We need the piece that presses control wires on to a terminal in a motor starter, under an M4 screw with a spring washer 7.6 mm across. It takes one or two stranded copper wires of 0.75 to 2.5 mm², up to 2 mm thick, laid beside the screw on a metal strip 8 mm wide and 1.2 mm thick. The screw is on the strip's centre line and is tightened to 1.2 N·m. The piece must not turn with the screw, and no wire may slip out sideways. Around it the plastic bay is 11.8 mm wide and ends 4.3 mm behind the screw; beside the strip it is open down to 1.8 mm below the strip's underside. The air is dry, and with six in each starter the yearly number is 120,000.

A small saddle bent from 1 mm steel does all three jobs. DC01 bends tightly without cracking, costs little at 120,000 a year, and is zinc plated against rust; the current goes from wire to strip directly, so the saddle need not conduct.

Its two lips stand 9.2 mm apart and straddle the strip, which stops it turning. They are 2.5 mm deep. Over a 2 mm wire they still reach 0.5 mm down beside the strip; with no wire they end 1.3 mm below it, inside the open slots.

Between screw and lip there is 4.6 − 2 = 2.6 mm, enough for the thickest wire and too closed for it to escape. The wire then lies under the washer's rim, so the screw squeezes it almost directly and hardly bends the saddle.

The saddle is 8 mm long and 11.2 mm wide, 0.3 mm clear of the bay at the sides and back. Its 4.3 mm hole lets it tilt a little over a single wire.

The model, in OpenSCAD:

```openscad
// Small clamp.

$fn = 96;

PLAY = 0.3;
STRIP_W = 8;  // coil, auxiliary and control terminals

thread = 4;

// saddle: thickness, bend radius, length, depth of the lips
t = 1;
r = 0.6;
length = 8;
lip = 2.5;

eps = 0.01;

// Area under a bend of the given radius, down to the given depth.
module under_bend(radius, depth) {
    hull() {
        for (x = [-STRIP_W / 2, STRIP_W / 2])
            translate([x, -r]) circle(radius);
        translate([-STRIP_W / 2 - radius, -depth])
            square([STRIP_W + 2 * radius, depth - r]);
    }
}

// Sheet bent over the strip, with inside radius r.
module folded(width) {
    rotate([90, 0, 0])
        linear_extrude(width, center = true)
            difference() {
                under_bend(r + t, lip);
                under_bend(r, lip + eps);
            }
}

module saddle() {
    difference() {
        folded(length);
        translate([0, 0, -eps])
            cylinder(d = thread + PLAY, h = t + 2 * eps);
    }
}

saddle();
```
